This part holds a flooded electric motor in the middle of a propeller nozzle. Twelve a year, in lake water.

Datum: the nozzle's inlet face on its axis; z runs with the flow.
- Nozzle: throat radius 39. Four recesses at 45, 135, 225 and 315 degrees, 7.4 wide, run from z = 0 to 14 with their floors at radius 43.5. Tapping screws 2.9 x 13 come in radially at z = 8, with heads seated at radius 48.
- Stator: bore 12.1, from z = 13.5 to 32.5.
- Shaft: 4.96 in diameter, from z = -3. The rotor's plate begins at z = 35.2; its bell, inside the propeller's hub of radius 20, turns from z = 13.5 on.
- Two flanged bushes, 7 outside, barrel 4, flange 11 x 1, carry the shaft.
- A shaft collar, 10 across and 6 wide, sits at the inlet end; its set screw, at z = 1.8, must be reached from the side.
- A nose cone of radius 20 closes the front, with two screws at 90 and 270 degrees, at radius 14.5.
- The motor's lead, 6 thick, leaves forward at 180 degrees, at radius 12.5.
- Thrust 51 N, torque 0.5 N m.

Hub, bearing tube and four streamlined arms in one piece keep the shaft true to the nozzle. Printed PA12 needs no mould for a dozen a year and does not corrode.

The bearing tube is 11.7 mm in diameter, which leaves a 0.2 mm glue gap under the stator. It ends at z = 34. A shoulder at z = 13.5 locates the stator. The bushes sit at both ends of the bore, their flanges outward, 28 mm apart. Their seats are printed small and reamed to 7 mm.

The collar lies in a 14 mm recess, 6 mm deep. A 4 mm slot to the rim lets the key reach its set screw. A 7 mm hole passes the lead.

The arms are ellipses 6.4 mm thick and 10 to 11.4 mm along the flow: little drag, and stiff against thrust. Each takes 51/4 = 13 N of thrust on a 23 mm lever, which alone gives under 5 MPa. Their pads are 7 mm wide and reach radius 43.3, which leaves 0.2 mm in the recesses.

The part in CadQuery (millimetres):

```python
"""Thruster base."""

import cadquery as cq

PILOT = 2.3
THROAT_R = 39
HUB_R = 20
SPOKE_Z = 8
SPOKE_END = 43.3
SPOKE_PAD = 7
SPOKE_ANGLES = (45, 135, 225, 315)
BASE_T, COLLAR_RECESS, BEARING_TUBE_D, BEARING_TUBE_END, SHAFT_BUSH_SEAT = 12, 6, 11.7, 34, (7, 4.5)
STATOR_Z = 13.5
LEAD_R = 12.5
NOSE_SCREW_R = 14.5

arm = (
    cq.Workplane("YZ", origin=(HUB_R - 3, 0, BASE_T / 2))
    .ellipse(3.2, (BASE_T - 0.6) / 2)
    .workplane(offset=THROAT_R + 1 - (HUB_R - 3))
    .center(0, SPOKE_Z - BASE_T / 2)
    .ellipse(3.2, (BASE_T - 2) / 2)
    .loft(combine=True)
    .union(cq.Workplane("XY").box(4, SPOKE_PAD, 12).translate((SPOKE_END - 2, 0, SPOKE_Z)))
    .copyWorkplane(cq.Workplane("YZ", origin=(SPOKE_END, 0, SPOKE_Z)))
    .hole(PILOT, 10)
)

base = (
    cq.Workplane("XY")
    .circle(HUB_R)
    .extrude(BASE_T)
    .faces(">Z")
    .workplane(origin=(0, 0, 0))
    .circle(BEARING_TUBE_D / 2 + 1.5)
    .extrude(STATOR_Z - BASE_T)
    .faces(">Z")
    .workplane(origin=(0, 0, 0))
    .circle(BEARING_TUBE_D / 2)
    .extrude(BEARING_TUBE_END - STATOR_Z)
    .faces(">Z")
    .edges()
    .chamfer(0.4)
)
for angle in SPOKE_ANGLES:
    base = base.union(arm.rotate((0, 0, 0), (0, 0, 1), angle))

bush_d, bush_depth = SHAFT_BUSH_SEAT
base = (
    base.copyWorkplane(cq.Workplane("XY"))
    .circle(14 / 2)
    .cutBlind(COLLAR_RECESS)
    .copyWorkplane(cq.Workplane("XY", origin=(0, 0, COLLAR_RECESS)))
    .circle(bush_d / 2)
    .cutBlind(bush_depth)
    .copyWorkplane(cq.Workplane("XY", origin=(0, 0, BEARING_TUBE_END)))
    .cboreHole(6, bush_d, bush_depth, BEARING_TUBE_END)
    .copyWorkplane(cq.Workplane("XY", origin=(0, 0, BASE_T)))
    .pushPoints([(-LEAD_R, 0)])
    .hole(7, BASE_T)
    .copyWorkplane(cq.Workplane("XY", origin=(0, 0, BASE_T)))
    .pushPoints([(0, s * NOSE_SCREW_R) for s in (-1, 1)])
    .hole(PILOT, BASE_T)
    .cut(cq.Workplane("XY").box(HUB_R + 1, 4, 4, centered=(False, True, False)))  # way for the collar's key
)

result = base
```
